This part carries everything in a 25 g quadcopter and is its landing gear. Heights count from the seam with the upper shell; x and y from the centre, nose toward -y. Four 6.0 x 15 mm motors stand at (±18, ±18), tops at +5.8, leads leaving below and rising inboard. A 0.8 mm board lies with its top at 0; it and a second board at +1.5 have 1.6 mm holes at (8.2, -7.4) and (-8.2, 7.4). Screws of 1.4 mm rise at (±8, 0). Outboard of each motor axis the shell has a lug of 5.35 mm radius and 46° arc, 0.85 high. A camera, 6.5 mm square from y = -10.3 to -7.9, looks forward along the seam, its 4.2 mm lens reaching -14.4. A 21.8 mm wide battery hangs below -4.2, down to -14.6, and comes off by hand; its side notches at y = ±10.1 end at -11.7, and its roof has three 13.4 x 3.6 windows, at y = -8.6, -3.1 and 2.4. Guards need 9.2 mm seats round the motors. It survives 1 m drops (0.25 J). Moulds have no slides; main walls need 0.9 mm. 200,000 a year.

Motors, boards, camera, shell and battery all locate here, so one ABS moulding holds their positions. It parts at the seam and pulls straight; shut-offs form the loops and hooks.

- **Legs:** seats of 6.06 mm with three crush ribs, 5.91 mm across, grip each can without glue. Ledges at -9.2 carry it. The inboard rib is hollow for the leads. With the three outer ribs it forms the guard seat, though its corners stand about 0.1 mm proud. Feet reach -17, which keeps the battery 2.4 mm off the floor.
- **Loops:** each bar's inner radius is 5.05 mm, so it catches a lug by 0.3 mm. The uprights stand free of the cup down to about -2.9, so that they can spring.
- **Battery posts:** they taper from about 1.15 to 0.95 mm, to spread the bending. Hook tops at -11.9 are square against landings; their ends slope at 30°, so sliding the battery aft opens them. A 0.9 mm key then wedges it down. The key stands in the battery's front window, because in the middle one it wouldn't refuse a reversed battery: that one's rear window would pass over it with 0.5 mm to spare in front and 0.8 mm behind. In front, a reversed roof lands on the key, and the front hooks can't catch.
- **Pegs:** 1.5 mm across, they place both boards.

The part in CadQuery (millimetres):

```python
"""Lower frame."""

import math
import cadquery as cq

PITCH = 36
ARM = PITCH / math.sqrt(2)  # centre to rotor axis
SEAM = 17  # above the floor
WALL = 1.05  # ABS needs 0.9 to fill, and draft takes the rest
DRAFT = 1
ROTORS = [("front left", -45, -45, -1), ("rear left", 45, -46, 1), ("rear right", 135, -38, -1), ("front right", 225, -41, 1)]
PODS = [cq.Location((0, 0, 0), (0, 0, 1), bearing) * cq.Location((ARM, 0, 0)) for _, bearing, _, _ in ROTORS]  # x points outward
MOTOR_D = 6
MOTOR_L = 15
MOTOR_TOP = 5.8
MOTOR_FOOT = MOTOR_TOP - MOTOR_L
CLEAR_D = 1.6
WELL_D = 3
WELL_FLOOR = WALL
BODY_SCREWS = [(-8, 0), (8, 0)]
POD_R = 4.9
LUG_R = 5.35
NOSE_ROOT = -9
NOSE_FACE = -12.8
NOSE_TIP = -14.3
BELLY = -4.2
FLOOR = BELLY + 1.1
TRAY = [(BELLY, 10.3, 24.6, 2.7), (-3.8, 10.8, 25.1, 3.2), (-2.8, 11.1, 25.4, 3.5), (-1.4, 11.2, 25.5, 3.6), (0, 11.3, 25.6, 3.7)]
TRAY_ROOM = [(FLOOR, 9.8, 24.1, 2.2), (-2.9, 10, 24.3, 2.4), (-2.3, 10.1, 24.4, 2.5), (-1.2, 10.2, 24.5, 2.6), (0.4, 10.3, 24.6, 2.7)]
CUP_R, CUP_Z = 4.3, -3.4
LEG_R, LEG_END = 3.56, -13.1
SLEEVE_R, RIB_R, RIB_W = 4, 4.6, 1.3
FOOT_R = 1.4
FOOT_CORE_D, LEG_FLOOR = 1.2, 1.3
SEAT_R, FUNNEL = (MOTOR_D + 0.06) / 2, -1.5  # clear of the 6 mm motor can
CRUSH, CRUSH_W, CRUSH_H = 0.09, 0.5, 7.6  # three crush ribs, this tight on its diameter; one ground core pin holds them to 0.04
NOTCH, NOTCH_TOP = [(2, -0.6), (5, -1.8), (5, 1.8), (2, 0.6)], -8.9
DUCT_R, DUCT_W, GROOVE_R, GROOVE_W = 4.6, 3.3, 3.6, 1.2  # the inboard rib takes the motor's leads
LEDGE_R = 2.6  # the can stands on this step
LOOP_IN, LOOP_OUT, LOOP_TOP, LOOP_ROUND, LOOP_ARC, WINDOW_ARC, WINDOW_TOP = 5.05, 6.05, 2.2, 0.6, 82, 56, 1
LOOP_KNEE, LOOP_FOOT = -2, -5
LOOP_RELIEF, RELIEF_SPARE = [(LOOP_IN - 0.03, -1.6), (4.8, -2.5), (4.4, -2.9)], 6  # the cup is notched behind each upright
CHIN_R, CHIN_W, CHIN_H = 3.2, 7.2, 3.6
REST_AT, REST_T = 17.2, 0.9  # ribs under the board's arms
PEGS = [(8.2, -7.4), (-8.2, 7.4)]
PEG_D = 1.5
PEG_TOP = 3.4
POST_Y, POST_W, POST_IN, POST_OUT, POST_END = 10.1, 3.6, 11.15, 12.3, -13.2
POST_TAPER = 0.35  # the outer face draws in by this much, so that the whole post springs
HOOK_TIP = 10.4
HOOK_Z = -11.9
HOOK_WINDOW = 9.65
HOOK_FLAT, HOOK_RAMP = 2.5, 30  # the width of a hook's tip, and the slope of its two ends
BELLY_KEY_H, BELLY_KEY_PLAY, BELLY_KEY_LEAD, RELEASE = 0.9, 0.1, 0.35, 1.2  # RELEASE: the slide aft that frees the battery
LENS_D = 4.2
LENS_FACE = -14.4
CAMERA_W, CAMERA_FRONT, CAMERA_BACK, HOLDER_D, HOLDER_FRONT = 6.5, -10.3, -7.9, 5, -11.5
CAMERA_PLAY, CRADLE_TOP, CRADLE_LEAD = 0.1, -1, 0.4  # glue gap; the cradle and its lead-in
BOARD_T = 0.8
BOX_Y = 1
SLOTS, SLOT_L, SLOT_W, SLOT_R = (-9.6, -4.1, 1.4), 13.4, 3.6, 1


def on_arm(bearing, along, aside=0):
    """Where a point of that arm lies in plan."""
    turn = math.radians(bearing)
    return along * math.cos(turn) - aside * math.sin(turn), along * math.sin(turn) + aside * math.cos(turn)


def spokes(radius, *bearings):
    """Places at that radius, with x pointing outward."""
    return [cq.Location((0, 0, 0), (0, 0, 1), bearing) * cq.Location((radius, 0, 0)) for bearing in bearings]


def spots(points):
    """Places at those points in plan."""
    return [cq.Location((x, y, 0)) for x, y in points]


def placed(part, places):
    """A copy of the part at each place."""
    return cq.Workplane().newObject([shape.moved(place) for place in places for shape in part.vals()])


def star(z, waist, reach, radius):
    """The body's contour at height z: four concave sides, tangent to four round arm ends."""
    k = (reach - radius) / math.sqrt(2)
    side = (k**2 + (waist - k) ** 2 - radius**2) / (2 * (radius + k - waist))
    share = side / (side + radius)
    x, y, tip = k * share, waist + side + (k - waist - side) * share, reach / math.sqrt(2)
    arcs = [
        cq.Edge.makeThreePointArc(cq.Vector(-x, y, z), cq.Vector(0, waist, z), cq.Vector(x, y, z)),
        cq.Edge.makeThreePointArc(cq.Vector(x, y, z), cq.Vector(tip, tip, z), cq.Vector(y, x, z)),
    ]
    return cq.Wire.assembleEdges([arc.rotate(cq.Vector(0, 0, 0), cq.Vector(0, 0, 1), -turn) for turn in (0, 90, 180, 270) for arc in arcs])


def body(contours):
    return cq.Workplane(obj=cq.Solid.makeLoft([star(*row) for row in contours]))


def turned(points, arc=360):
    """A profile of (radius, height) turned about z, through an arc with its middle on the x axis."""
    return cq.Workplane("XZ").polyline(points).close().revolve(arc, (0, 0, 0), (0, 1, 0)).rotate((0, 0, 0), (0, 0, 1), -arc / 2)


def rounded(length, width, radius):
    return cq.Sketch().rect(length, width).vertices().fillet(radius)


def block(x0, x1, y0, y1, z0, z1, draft=DRAFT, radius=0):
    """A block that stands on z0 and narrows toward z1."""
    base = cq.Workplane("XY", origin=((x0 + x1) / 2, (y0 + y1) / 2, z0))
    plan = base.placeSketch(rounded(x1 - x0, y1 - y0, radius)) if radius else base.rect(x1 - x0, y1 - y0)
    return plan.extrude(z1 - z0, taper=draft)


def pin(d, z0, z1, draft=0.6):
    """A round boss or core pin, d across at z0, that narrows toward z1."""
    return turned([(0, z0), (d / 2, z0), (d / 2 - abs(z1 - z0) * math.tan(math.radians(draft)), z1), (0, z1)])


def across(points, width):
    """A profile of (x, z), drawn out along y."""
    return cq.Workplane("XZ").polyline(points).close().extrude(width / 2, both=True)


def half_barrel(points, side):
    """A profile of (radius, y) turned about the camera's axis, above the seam (side 1) or below it."""
    return cq.Workplane("XY").polyline([(-side * r, y) for r, y in points]).close().revolve(180, (0, 0, 0), (0, 1, 0))


def lens_bore():
    """The seat for the camera's lens and its holder."""
    lens, holder, step = LENS_D / 2 + CAMERA_PLAY, HOLDER_D / 2 + CAMERA_PLAY, HOLDER_FRONT - CAMERA_PLAY
    return (
        cq.Workplane("XY")
        .polyline([(0, CAMERA_FRONT), (holder, CAMERA_FRONT), (holder, step), (lens, step), (lens, LENS_FACE - 0.5), (0, LENS_FACE - 0.5)])
        .close()
        .revolve(360, (0, 0, 0), (0, 1, 0))
    )


def camera_pocket(z0, z1, lead=0):
    """The room for the camera's square base; with a lead-in, it narrows by that much from z0 to z1."""
    half = CAMERA_W / 2 + CAMERA_PLAY + lead
    return block(-half, half, CAMERA_FRONT - CAMERA_PLAY - lead, CAMERA_BACK + CAMERA_PLAY + lead, z0, z1, math.degrees(math.atan(lead / abs(z1 - z0))))


def leg_notches():
    """Four notches in the leg's end, which leave a cross."""
    notch = cq.Workplane("XY", origin=(0, 0, LEG_END)).polyline(NOTCH).close().extrude(NOTCH_TOP - LEG_END, taper=DRAFT)
    return placed(notch, spokes(0, 0, 90, 180, 270))


def leg():
    sleeve = turned([(0, -SEAM), (FOOT_R - 0.4, -SEAM), (FOOT_R - 0.06, -SEAM + 0.35), (FOOT_R, LEG_END), (LEG_R - 0.2, LEG_END), (LEG_R, LEG_END + 0.2),
                     (SLEEVE_R, MOTOR_FOOT), (SLEEVE_R + 0.07, CUP_Z - 0.5), (CUP_R, CUP_Z), (POD_R - 0.2, -1.3), (POD_R, 0), (0, 0)])
    # ribs that take a guard's ring
    rib = block(SEAT_R - 0.5, RIB_R, -RIB_W / 2, RIB_W / 2, -1.5, NOTCH_TOP, draft=0.6, radius=RIB_W / 2 - 0.05)
    return (
        sleeve.union(placed(rib, spokes(0, -90, 0, 90)))
        .union(block(-DUCT_R, -1, -DUCT_W / 2, DUCT_W / 2, CUP_Z, NOTCH_TOP, draft=0.6, radius=0.8))
        .cut(leg_notches())
        .union(clip_loop())
    )


def at_uprights(profile, spare=0):
    """A profile of (radius, height), turned through the arc of each of the loop's two uprights and so many degrees more on either side; the flanks have draft."""
    near, far = WINDOW_ARC / 2 - spare, LOOP_ARC / 2 + spare
    wedges = cq.Workplane("XY", origin=(0, 0, WINDOW_TOP))
    for side in (1, -1):
        wedges = wedges.polyline([on_arm(side * turn, radius) for radius, turn in ((2, near), (7, near), (7, far), (2, far))[::side]]).close()
    return wedges.extrude(LOOP_FOOT - WINDOW_TOP, taper=0.6).intersect(turned(profile, 180))


def clip_loop():
    """A bar with a lead-in, on two sprung uprights that stand free of the cup."""
    return (
        turned([(LOOP_IN, WINDOW_TOP), (LOOP_OUT, WINDOW_TOP), (LOOP_OUT, LOOP_TOP), (LOOP_IN, LOOP_TOP)], LOOP_ARC)
        .edges(">Z").edges("%LINE").fillet(LOOP_ROUND)
        .cut(turned([(0, WINDOW_TOP + 0.4), (LOOP_IN, WINDOW_TOP + 0.4), (LUG_R + 0.15, LOOP_TOP), (0, LOOP_TOP)], WINDOW_ARC))
        .union(at_uprights([(SLEEVE_R, LOOP_FOOT), (LOOP_OUT - 0.03, LOOP_KNEE), (LOOP_OUT, WINDOW_TOP), (LOOP_IN, WINDOW_TOP), *LOOP_RELIEF, (SLEEVE_R, LOOP_RELIEF[-1][1])]))
    )


def loop_reliefs():
    return at_uprights([(SEAT_R - 0.5, WINDOW_TOP), (LOOP_IN, WINDOW_TOP), *LOOP_RELIEF, (SEAT_R - 0.5, LOOP_RELIEF[-1][1])], RELIEF_SPARE)


def crush_rib():
    """A V whose crest, at x = 0, yields before the sleeve is strained; it runs out into the wall as a lead-in."""
    return (
        cq.Workplane("XY")
        .polyline([(0, -0.03), (0.4, -CRUSH_W / 2), (0.4, CRUSH_W / 2), (0, 0.03)])
        .close()
        .extrude(CRUSH_H)
        .cut(across([(0, CRUSH_H - 1.2), (0.4, CRUSH_H), (0, CRUSH_H)], 2 * CRUSH_W))
    )


def leg_room():
    """Motor seat with its funnel and ribs, the lead groove, and the room under the can."""
    seat = turned([(0, 0), (POD_R - WALL, 0), (POD_R - WALL - 0.15, FUNNEL + 0.9), (SEAT_R + 0.075, FUNNEL),
                   (SEAT_R, MOTOR_FOOT), (LEDGE_R, MOTOR_FOOT), (LEDGE_R - 0.1, LEG_END + LEG_FLOOR), (FOOT_CORE_D / 2, LEG_END + LEG_FLOOR),
                   (FOOT_CORE_D / 2 - 0.03, LEG_END - 0.3), (0, LEG_END - 0.3)])
    return (
        seat.cut(placed(crush_rib().translate((0, 0, MOTOR_FOOT)), spokes((MOTOR_D - CRUSH) / 2, 0, 120, 240)))
        .union(block(-GROOVE_R - 0.06, -1, -GROOVE_W / 2 - 0.06, GROOVE_W / 2 + 0.06, FLOOR + 0.5, NOTCH_TOP, draft=0.8))
        .union(block(-GROOVE_R - 0.9, -1, -GROOVE_W / 2 - 0.9, GROOVE_W / 2 + 0.9, FLOOR + 0.5, FLOOR - 0.5, draft=45))  # its lead-in
        .union(loop_reliefs())
    )


POSTS = [cq.Location((0, y, 0), (0, 0, 1), turn) for y in (-POST_Y, POST_Y) for turn in (0, 180)]


def hook_window():
    """The room over a battery hook, open through the belly."""
    return across([(HOOK_WINDOW, FLOOR + 0.3), (POST_IN, FLOOR + 0.3), (POST_IN - 0.1, HOOK_Z), (HOOK_WINDOW + 0.1, HOOK_Z)], POST_W + 0.2)


def hook_plan(tip, out):
    """A hook or its notch seen from above, from the tip outward: both ends are ramps."""
    half = HOOK_FLAT / 2
    flare = half + (out - tip) / math.tan(math.radians(HOOK_RAMP))
    return [(tip, -half), (out, -flare), (out, flare), (tip, half)]


def post():
    """A sprung, tapered post; its hook has a lead-in below and a square face above, which a landing can't open."""
    return (
        cq.Workplane("XY")
        .polyline(hook_plan(HOOK_TIP, POST_OUT))
        .close()
        .extrude(POST_END)
        .intersect(block(HOOK_TIP - 0.3, POST_OUT, -POST_W / 2, POST_W / 2, BELLY + 0.5, POST_END))
        .cut(across([(POST_OUT, BELLY + 0.5), (POST_OUT - POST_TAPER, POST_END), (POST_OUT, POST_END)], POST_W))
        .edges("<Z").edges(">X").fillet(0.5)
        .cut(across([(HOOK_WINDOW, HOOK_Z), (HOOK_TIP, HOOK_Z), (HOOK_TIP, HOOK_Z - 0.2), (POST_IN - 0.1, POST_END), (HOOK_WINDOW, POST_END)], POST_W))
    )


def belly_key():
    """It enters the battery's front window, places it at the sides and rear and refuses it reversed. Its front ramp wedges the battery off when that is slid aft."""
    length, width, rear = SLOT_L - 2 * BELLY_KEY_PLAY, SLOT_W - BELLY_KEY_PLAY - RELEASE, BOX_Y + SLOTS[0] + SLOT_W / 2 - BELLY_KEY_PLAY
    sections = []
    for z, lead, ramp, corner in ((BELLY, 0, 0, SLOT_R), (BELLY - BELLY_KEY_H, BELLY_KEY_LEAD, BELLY_KEY_H, SLOT_R / 2)):
        depth = width - lead - ramp
        sections.append(rounded(length - 2 * lead, depth, corner).moved(cq.Location((0, rear - lead - depth / 2, z))))
    return cq.Workplane("XY").placeSketch(*sections).loft()


def make_lower_frame():
    cradle = CAMERA_PLAY + WALL + 0.1
    room = (
        body(TRAY_ROOM)
        .cut(placed(pin(WELL_D + 2 * WALL, BELLY, -BOARD_T), spots(BODY_SCREWS)))  # the board lies on these bosses
        .cut(placed(block(0, 3, -1.7, 1.7, BELLY, -BOARD_T), spokes(BODY_SCREWS[1][0], 0, 180)))
        .cut(placed(block(-REST_T / 2 - 0.05, REST_T / 2 + 0.05, -4, 4, BELLY, -BOARD_T), spokes(REST_AT, 45, 135, 225, 315)))
        .cut(block(-CAMERA_W / 2 - cradle, CAMERA_W / 2 + cradle, NOSE_FACE, CAMERA_BACK + cradle, BELLY, CRADLE_TOP))
    )
    peg = turned([(0, FLOOR - 0.2), (PEG_D / 2, FLOOR - 0.2), (PEG_D / 2 - 0.06, PEG_TOP - 0.6), (PEG_D / 2 - 0.35, PEG_TOP), (0, PEG_TOP)])
    return (
        body(TRAY)
        .union(placed(leg(), PODS))
        .union(placed(post(), POSTS))
        .union(belly_key())
        .union(block(-CHIN_W / 2 - 0.1, CHIN_W / 2 + 0.1, NOSE_FACE, NOSE_ROOT, 0, -CHIN_H, draft=3, radius=0.8))
        .union(half_barrel([(0, HOLDER_FRONT), (CHIN_R, HOLDER_FRONT), (CHIN_R, NOSE_TIP + 0.25), (CHIN_R - 0.25, NOSE_TIP), (0, NOSE_TIP)], -1))
        .cut(room)
        .cut(placed(leg_room(), PODS))
        .cut(placed(hook_window(), POSTS))
        .cut(camera_pocket(-CAMERA_W / 2, 0))
        .cut(lens_bore())
        .cut(camera_pocket(CRADLE_TOP, CRADLE_TOP - 1.5 * CRADLE_LEAD, CRADLE_LEAD).intersect(block(-9, 9, CAMERA_FRONT + 0.3, 0, BELLY, 0)))
        .union(placed(peg, spots(PEGS)))
        .cut(placed(pin(WELL_D, BELLY, -BOARD_T - WELL_FLOOR), spots(BODY_SCREWS)))
        .cut(cq.Workplane("XY").pushPoints(BODY_SCREWS).circle(CLEAR_D / 2).extrude(-BELLY, both=True))
    )


result = make_lower_frame()
```
